- Rotor of a pet-treat dispenser: it carries hand-filled portions round a fixed floor until one falls through a hole.
- Datum: the floor's centre.
- Treats: dry pieces of 6 to 18 mm, 100 g in all, at least eight portions.
- Bin wall: radius 54.9. The lid's ribs end 21.5 mm above the floor.
- Middle: a fixed turret of radius 23.5, 8.5 mm high, with a collar of radius 6.8 up to 10 mm.
- Drive: an upright hexagon, 7.5 mm across flats, from the collar up to a flat top at 15.5 mm. It gives 0.032 N m in slow steps and carries the rotor. It stops every 30 degrees, with a flat or a corner toward the drop hole.
- Drop hole: between radii 27 and 55, 18 mm wide inside and 27 mm outside.
- Owners lift the rotor out without tools and wash it.
- 20,000 a year.

The largest treat sets the number of pockets. With twelve, an 18 mm piece centred 40 mm out has about 0.7 mm free on each side. With fourteen it would no longer fit between vanes and rim. One pocket always stands over the hole, so eleven can be filled.

The rotor as drawn does not hold the 100 g. Eleven pockets, filled level, take about 95 cm³, and at 0.5 g/cm³ that is some 47 g of dry treats. No other rotor cures that within the brief: all the room between floor and lid ribs, less the turret, is about 189 cm³, or 94 g, before any wall or vane takes its share.

The lead engineer has to choose, before the rotor is made. To hold 100 g, the pockets must become about 38 mm deep instead of 17.5, and hexagon, bin and lid about 20 mm higher. The whole product then stands about 170 mm high instead of the 150 specified. If it stays at 150 mm with this bin and lid, a filling is some 47 g and the need for 100 g is missed. Until that is settled, the rotor is drawn to fit under the lid at its present height.

The pockets have no bottom, and the treats slide on the floor. At a friction of 0.5, 100 g needs about 0.02 N m of the 0.032 available.

The rotor is one ABS moulding, 108 mm across, with 0.9 mm to the bin wall. The cavity forms the pockets from above. The hub is a closed cap over the turret, so no treat reaches the drive, and six ribs stiffen it inside.

The cap's underside rests on the hexagon's top, which holds the rotor 0.5 mm off the floor. The socket has 0.2 mm of play and a flared mouth. The rotor lifts off by hand and finds its seat again.

CAD program (build123d, mm):

```python
"""Carousel."""

import functools
import math
from build123d import *

POCKETS, CAROUSEL_R, CAROUSEL_HUB, CAROUSEL_TOP = 12, 54, 26.3, 110
FLOOR = 92.5
CAROUSEL_LIFT = 0.5
COLLAR_HIGH = 10
DOG_FLATS = 7.5
DOG_PLAY = 0.2
SIDES = (1, -1)


def tan(degrees):
    return math.tan(math.radians(degrees))


def polar(r, degrees):
    return r * math.cos(math.radians(degrees)), r * math.sin(math.radians(degrees))


def rectangle(u, v):
    return [(u[0], v[0]), (u[1], v[0]), (u[1], v[1]), (u[0], v[1])]


def peg(tip, root, d, draft=0.8):
    """A round boss or core pin, d across at its tip, that widens toward its root."""
    way = Vector(root) - Vector(tip)
    plane = Plane(tip, z_dir=way)
    return Solid.make_cone(d / 2, d / 2 + way.length * tan(draft), way.length, plane) if draft else Solid.make_cylinder(d / 2, way.length, plane)


def post(x, y, tip, root, d, draft=0.8):
    return peg((x, y, tip), (x, y, root), d, draft)


def block(u, v, tip, root, draft=0.6, radius=0, plane=Plane.XY):
    """A rib or pocket that spans u and v at its tip and widens toward its root."""
    wires = []
    for level in (tip, root):
        grow = abs(level - tip) * tan(draft)
        with BuildSketch(plane.offset(level)) as outline:
            with Locations((sum(u) / 2, sum(v) / 2)):
                size = abs(u[1] - u[0]) + 2 * grow, abs(v[1] - v[0]) + 2 * grow
                RectangleRounded(*size, radius + grow) if radius else Rectangle(*size)
        wires.append(outline.sketch.wire())
    return Solid.make_loft(wires, ruled=True)


def lofted(*outlines):
    """A straight loft between polygons."""
    return Solid.make_loft([Wire.make_polygon(points) for points in outlines], ruled=True)


def hexagon(flats, tip, root, draft=0):
    """A hexagon about the z axis, that wide across its flats at its tip, that widens toward its root."""
    corner = lambda z: (flats + 2 * abs(z - tip) * tan(draft)) / math.sqrt(3)
    return lofted(*([(*polar(corner(z), 60 * k), z) for k in range(6)] for z in (tip, root)))


def turned(*profile, at=(0, 0, 0)):
    """A ring about the upright through at, from its section (r, z)."""
    return Solid.revolve(Face(Wire.make_polygon([(r, 0, z) for r, z in profile])), 360, Axis.Z).moved(Location(at))


def rib(edge, thick):
    """A radial rib along +x from its outline (r, z), that thick at its lowest point and drafted upward."""
    low = min(z for _, z in edge)
    return lofted(*([(r, s * (thick / 2 + (z - low) * tan(0.6)), z) for r, z in edge] for s in SIDES))


DOG_TOP = CAROUSEL_TOP - FLOOR - 2


@functools.cache
def make_carousel():
    """Stands on the bin's axis, with z = 0 on the floor. It rests on the drive's hexagon, and lifts out to be washed."""
    low, top, lean, mouth = CAROUSEL_LIFT, CAROUSEL_TOP - FLOOR, 0.25, COLLAR_HIGH + 0.5
    with BuildPart() as rotor:
        add(turned((CAROUSEL_R, low), (CAROUSEL_R - lean, top - 1), (CAROUSEL_R - lean - 1, top), (CAROUSEL_R - 2 + lean, top), (CAROUSEL_R - 2, low)))
        add(turned((CAROUSEL_HUB + lean, low), (CAROUSEL_HUB, top), (0, top), (0, DOG_TOP), (CAROUSEL_HUB - 1.8, DOG_TOP), (CAROUSEL_HUB - 1.8 + lean, low)))
        add(post(0, 0, mouth, top - 1, DOG_FLATS + 3.8))
        with PolarLocations(0, POCKETS, 180 / POCKETS):
            add(block((CAROUSEL_HUB - 1, CAROUSEL_R - 1.4), (-0.6, 0.6), top - 0.2, low))  # vanes
        with PolarLocations(0, POCKETS // 2):
            add(rib(rectangle((5, CAROUSEL_HUB - 1), (mouth + 0.5, top - 1)), 1))  # hub ribs
        add([hexagon(DOG_FLATS + DOG_PLAY, DOG_TOP, mouth, 0.6), hexagon(DOG_FLATS + DOG_PLAY, mouth + 0.6, mouth - 0.1, 35)], mode=Mode.SUBTRACT)  # socket and lead-in
    return rotor.part


result = make_carousel()
```
